Two toothed belts drive a painting robot's wrist. This is the driven pulley; distances run outward from the shaft shoulder that it sits against.
- Ratio 1.25 from a 24-tooth driver, belt HTD 5M, 9 mm wide, running from 2 to 11 mm. The driver's only flange is on the inner side of the belt.
- Shaft: 12 mm, ends at 17.5 mm, with an M4 thread and a 16 mm washer. Its key is 4 mm wide and at least 12 long, and stands 1.5 mm proud.
- Torque 1.6 N m at peak, both ways, at up to 4300 rpm.
- A cover closes the space at 25 mm.
- Dry, clean air. 800 a year.

1.25 × 24 gives 30 teeth, and with a 5 mm pitch an outside diameter of 46.6 mm.

The torque is small. At the bore it makes 1.6 / 0.006 = 267 N, which is 22 MPa on the key's straight 8 mm. Aluminium 6061-T6 bears that easily, and its low inertia suits a wrist that keeps reversing. The blank is turned in one piece, the tooth grooves are milled and the keyway broached.

The toothed face is 11.5 mm long for the 9 mm belt. The driver guides the belt on its inner side, so this pulley has its single flange, 52 mm across, on the outer side. Between them the belt can't run off, and it can still be slipped on from outside before this pulley goes on its shaft.

At 18 mm long, the pulley stands 0.5 mm over the shaft's end, so the washer clamps the pulley and not the shaft.

CAD program (build123d, mm):

```python
"""Wrist pulley. z = 0 is its outer end; the end at z = 18 sits against the shaft's shoulder."""

import math
from typing import NamedTuple
from build123d import *

class Hub(NamedTuple):
    """A pulley or gear on a key after DIN 6885, held against a shoulder by a screw and washer in the shaft's end."""
    teeth: int
    bore: float
    length: float
    key: float
    key_depth: float
    screw: int
    washer: tuple  # bore, outside, thickness


BELT_PITCH = 5
DRIVEN = Hub(30, 12, 18, 4, 1.8, 4, (4.3, 16, 1.5))
PULLEY_FACE, PULLEY_FLANGE, GROOVE_W, GROOVE_DEPTH = 11.5, 1.5, 3.2, 2.2  # plain round grooves


def arcs(circles, inset=0.0):
    """Start, middle and end of each arc of an outline, and its radius."""
    rings = [(x, y, r - inset) for x, y, r in circles]
    ways = [math.atan2(b[1] - a[1], b[0] - a[0]) - math.acos((a[2] - b[2]) / math.dist(a[:2], b[:2])) for a, b in zip(rings, rings[1:] + rings)]
    out = []
    for (x, y, r), start, end in zip(rings, ways[-1:] + ways, ways):
        sweep = (end - start) % math.tau if r > 0 else -((start - end) % math.tau)
        out.append((*((x + r * math.cos(t), y + r * math.sin(t)) for t in (start, start + sweep / 2, start + sweep)), r))
    return out


def outline(circles, inset=0.0, z=0.0, on=Plane.XY):
    if len(circles) == 1:
        x, y, r = circles[0]
        return on * Pos(x, y, z) * Wire.make_circle(r - inset)
    bends = arcs(circles, inset)
    edges = [e for a, b in zip(bends, bends[1:] + bends) for e in (Edge.make_three_point_arc(*a[:3]), Edge.make_line(a[2], b[0]))]
    return on * Pos(0, 0, z) * Wire(edges)


def prism(circles, z0, z1, on=Plane.XY, inset=0.0, draft=0.0):
    """An outline drawn from z0 to z1, narrowing by the draft on its way."""
    if draft:
        lean = abs(z1 - z0) * math.tan(math.radians(draft))
        return Solid.make_loft([outline(circles, inset, z0, on), outline(circles, inset + lean, z1, on)], ruled=True)
    return Solid.extrude(Face(outline(circles, inset, z0, on)), on.z_dir * (z1 - z0))


def turned(profile, on=Plane.XY):
    """A body of revolution about z through the points (r, z)."""
    return on * Solid.revolve(Face(Wire.make_polygon([(r, 0, z) for r, z in profile])), 360, Axis.Z)


class Lathe(NamedTuple):
    """Outer and inner line of a turned piece, as (radius, z) with z rising."""
    outer: list
    inner: list = ()

    def solid(self):
        inner = list(self.inner) or [(0, self.outer[0][1]), (0, self.outer[-1][1])]
        return turned(self.outer + inner[::-1])


def stepped(steps, end, lead=0.5, inside=False):
    """A line of steps (diameter, from z), with a chamfer at both ends."""
    lead, line = -lead if inside else lead, []
    for (d, z0), z1 in zip(steps, [z for _, z in steps[1:]] + [end]):
        line += [(d / 2, z0), (d / 2, z1)]
    (r0, z0), (r1, z1) = line[0], line[-1]
    return [(r0 - lead, z0), (r0, z0 + abs(lead)), *line[1:-1], (r1, z1 - abs(lead)), (r1 - lead, z1)]


def cut_keyway(hub, z=0.0):
    """Cuts a keyway after DIN 6885 into the part that is being built."""
    add(Solid.make_box(hub.bore / 2 + hub.key_depth, hub.key, hub.length, Plane((0, -hub.key / 2, z))), mode=Mode.SUBTRACT)


def pulley_d(teeth):
    return round(teeth * BELT_PITCH / math.pi - 1.14, 2)


def pulley_blank(hub):
    d, face = pulley_d(hub.teeth), hub.length - PULLEY_FACE
    return Lathe(stepped([(hub.bore + 14, 0), (round(d) + 5, face - PULLEY_FLANGE), (d, face)], hub.length, 0.3), stepped([(hub.bore, 0)], hub.length, 0.3, inside=True))


def groove(teeth):
    r = pulley_d(teeth) / 2
    return [(r - GROOVE_DEPTH + GROOVE_W / 2, 0, GROOVE_W / 2), (r + 4, 0, GROOVE_W / 2 + 0.6)]


hub = DRIVEN

with BuildPart() as part:
    add(pulley_blank(hub).solid())
    with PolarLocations(0, hub.teeth):
        add(prism(groove(hub.teeth), hub.length - PULLEY_FACE, hub.length + 1), mode=Mode.SUBTRACT)
    cut_keyway(hub)

result = part.part
```
